Each driven wheel of our patrol robot needs a stub axle that takes torque from a gearbox and carries the wheel. Zero is the inboard face of the inner bearing; positive is outward.

- Gearbox: hollow output, 20 mm bore with a 6 mm keyway, end face at −10, bore 43 mm deep.
- Bearings: two 25 × 52 × 15, at 0 to 15 and 35 to 50, with a loose spacer between the inner rings.
- Wheel hub: 22 mm bore with a 6 mm keyway, from 50 to 84. It must be held on axially and clamp the inner rings.
- Wheel cap: inner face at 112.

Torque is 43 N m rated, 110 peak. At the tyre, 70 mm out and 210 mm in radius, allow 1.2 kN up and 400 N sideways. Road spray reaches the outer end. 400 a year.

Bending stress peaks where the hub begins: 1.2 kN × 20 mm plus 400 N × 210 mm is 108 N m. The 22 mm seat, less its keyway, has about 880 mm³ of section modulus, so it sees at most 123 MPa. Peak torque puts 77 MPa of shear into the keyed 20 mm stub. 42CrMo4 leaves a wide margin for kerb blows.

The axle is turned between collet and centre, with diameters falling outward from one collar, so everything slides on from the wheel end. The collar, 31 mm across and 9 long, gives the inner ring its shoulder and ends at −9, 1 mm clear of the gearbox. A 10 mm collar would fill the gap: a gearbox that sits a few tenths further out would then press on it and load the bearings endways. The journal is 25.01 mm, a light press in the rings.

The hub seat stops 2 mm short of the hub's end. An M16 nut therefore pulls on the hub and clamps hub, rings and spacer against the collar. It needs a washer, 30 mm across and 3 thick, as its own face hardly spans the 22 mm bore. Two equal 6 × 25 keyseats need one cutter. The end stands at 108, under the cap. Zinc plating covers all but the masked fits.

The model, in build123d:

```python
"""Axle. z runs outward from the robot's middle; the brief's zero, the inboard face of the inner bearing, lies at z = FRAME_Y = 222."""

import math
from build123d import *

FRAME_Y = 222
B6205 = (25, 52, 15)
SPACER_L, JOURNAL_D = 20, 25.01  # k6
HUB_Y = FRAME_Y + 2 * B6205[2] + SPACER_L
HUB_END = 306
HUB_BORE = 22
STUB_D, STUB_Y, AXLE_END, AXLE_COLLAR = 20, 172, 330, 9  # the collar stays 1 clear of the gearbox
AXLE_KEY, AXLE_KEY_DEPTH = (6, 6, 25), 3.5  # DIN 6885 A
AXLE_KEY_Y = (190, 288)
UP = (0, 0, 1)


def spot(point, normal=UP, x_dir=None):
    """A place on a face; its z points out of the face."""
    return Plane(point, x_dir or ((0, 1, 0) if abs(Vector(normal).X) > 0.99 else Vector(1, 0, 0) - Vector(normal) * Vector(normal).X), normal).location


def outline(points, plane=Plane.XY):
    """A face through (u, v) points; a third number chamfers that corner or, if negative, rounds it."""
    spots, runs = [Vector(p[0], p[1]) for p in points], []
    for k, point in enumerate(points):
        here, size = spots[k], point[2] if len(point) > 2 else 0
        back, on = (spots[k - 1] - here).normalized(), (spots[(k + 1) % len(spots)] - here).normalized()
        half = math.radians(back.get_angle(on)) / 2
        leg = size if size >= 0 else -size / math.tan(half)
        crown = here + (back + on).normalized() * (size - size / math.sin(half)) if size < 0 else None
        runs.append((here + back * leg, crown, here + on * leg))
    edges = []
    for (start, crown, end), following in zip(runs, runs[1:] + runs[:1]):
        if (end - start).length > 1e-6:
            edges.append(Edge.make_three_point_arc(start, crown, end) if crown else Edge.make_line(start, end))
        if (following[0] - end).length > 1e-6:
            edges.append(Edge.make_line(end, following[0]))
    face = Face(Wire(edges))
    return plane * (face if face.normal_at().Z > 0 else -face)


def turned(profile):
    """Adds the body of revolution of an (r, z) profile about Z."""
    revolve(outline(profile, Plane.XZ), Axis.Z)


def keyseat(place, key, depth):
    """The seat of a round-ended key that lies along the place's x."""
    with BuildSketch(Plane(place)) as seat:
        SlotOverall(key[2], key[0])
    extrude(seat.sketch, amount=-depth, mode=Mode.SUBTRACT)


AXLE_PROFILE = [
    (0, STUB_Y), (STUB_D / 2 - 0.01, STUB_Y, 1), (STUB_D / 2 - 0.01, FRAME_Y - AXLE_COLLAR), (15.5, FRAME_Y - AXLE_COLLAR, 0.5), (15.5, FRAME_Y, 0.5), (JOURNAL_D / 2, FRAME_Y), (JOURNAL_D / 2, HUB_Y - 0.5, 0.8),
    (HUB_BORE / 2 - 0.01, HUB_Y - 0.5), (HUB_BORE / 2 - 0.01, HUB_END - 2, 0.8), (6.5, HUB_END - 2), (6.5, HUB_END + 2), (8, HUB_END + 2), (8, AXLE_END, 1.4), (0, AXLE_END),
]
AXLE_KEYS = [spot((0, d / 2, z), (0, 1, 0), UP) for d, z in zip((STUB_D, HUB_BORE), AXLE_KEY_Y)]

with BuildPart() as axle:
    turned(AXLE_PROFILE)
    for place in AXLE_KEYS:
        keyseat(place, AXLE_KEY, AXLE_KEY_DEPTH)

result = axle.part
```
